Two level beams, 120 mm apart in height, carry the side frames of a leg-walking machine. This is the upper one. Distances run left and right from its middle.

- Centre: a pocket 30.2 high, 48 wide and 10 deep. Two M8 screws at ±15 enter from the front. Their 13 mm heads bear on a loose block inside the beam, 23.7 square.
- Ends: square sleeves, 31 inside before slide tape, 155 long. Their mouths travel from 180 to 270, and a cap reaches 4 mm into each.
- Width stops: M5 screws from above at ±130, into plugs 23.7 square and flush with the ends. A 4 mm pin from above at ±165 holds each plug.
- Load: each side frame, up to 255 out, twists the pair by 50 N m, 280 at peak.
- Five a year.

A 30 × 30 × 3 tube of 6061-T6 fills the pocket, suits the sleeves with their tape, and leaves 24 inside for block and plugs. It is sawn, drilled and anodised against wear.

With the sleeves at their narrowest, the caps reach in to 176. A length of 350 ends 1 mm short of them and keeps 60 mm of overlap at the widest.

The front wall has 14 mm holes for the screw heads, and the rear wall 9 mm ones, so the screws clamp through the block and do not crush the tube. The stop and pin holes pierce only the top wall.

The screw holes are the weakest section. Steady walking gives 50 / 0.12 × 0.24 = 100 N m there, about 58 MPa. At peak, bending alone would give about 330 MPa, above yield. The square sleeves also load the tube in twist, which relieves the bending, so the peak has to be tested.

CAD program (build123d, mm):

```python
"""Upper cross tube. It lies along z, with its middle at the origin; x points forward and y up."""

from build123d import *

CLEAR = {3: 3.4, 4: 4.5, 5: 5.5, 6: 6.6, 8: 9, 10: 11, 12: 13}
CROSS = 30
CROSS_WALL = 3
CROSS_L = 350
CROSS_SCREW = 15
WIDTH_STOP_Y = 130
SPINDLE_NUT_L = 20
NUT_PIN_Y = (CROSS_L - SPINDLE_NUT_L) / 2
UP = (Align.CENTER, Align.CENTER, Align.MIN)
X = Vector(1, 0, 0)
Y = Vector(0, 1, 0)


def boss(at, along, d, length, mode=Mode.ADD):
    with Locations(Plane(at, z_dir=along)):
        Cylinder(d / 2, length, align=UP, mode=mode)


def bore(at, along, d, depth):
    boss(at, along, d, depth, Mode.SUBTRACT)


def box_tube(size, wall, z0, z1, r=0):
    with BuildSketch(Plane.XY.offset(z0)) as section:
        for inset, mode in ((0, Mode.ADD), (wall, Mode.SUBTRACT)):
            if r > inset:
                RectangleRounded(size[0] - 2 * inset, size[1] - 2 * inset, r - inset, mode=mode)
            else:
                Rectangle(size[0] - 2 * inset, size[1] - 2 * inset, mode=mode)
    extrude(section.sketch, z1 - z0)


def make_lower_cross_tube():
    with BuildPart() as p:
        box_tube((CROSS, CROSS), CROSS_WALL, -CROSS_L / 2, CROSS_L / 2, 2)
        for way in (-1, 1):
            bore((-CROSS / 2, 0, way * CROSS_SCREW), X, CLEAR[8], CROSS_WALL)
            bore((CROSS / 2, 0, way * CROSS_SCREW), -X, 14, CROSS_WALL)
            bore((0, CROSS / 2, way * NUT_PIN_Y), -Y, 4, CROSS_WALL)
    return p.part


with BuildPart() as p:
    add(make_lower_cross_tube())
    for way in (-1, 1):
        bore((0, CROSS / 2, way * WIDTH_STOP_Y), -Y, CLEAR[5], CROSS_WALL)

result = p.part
```
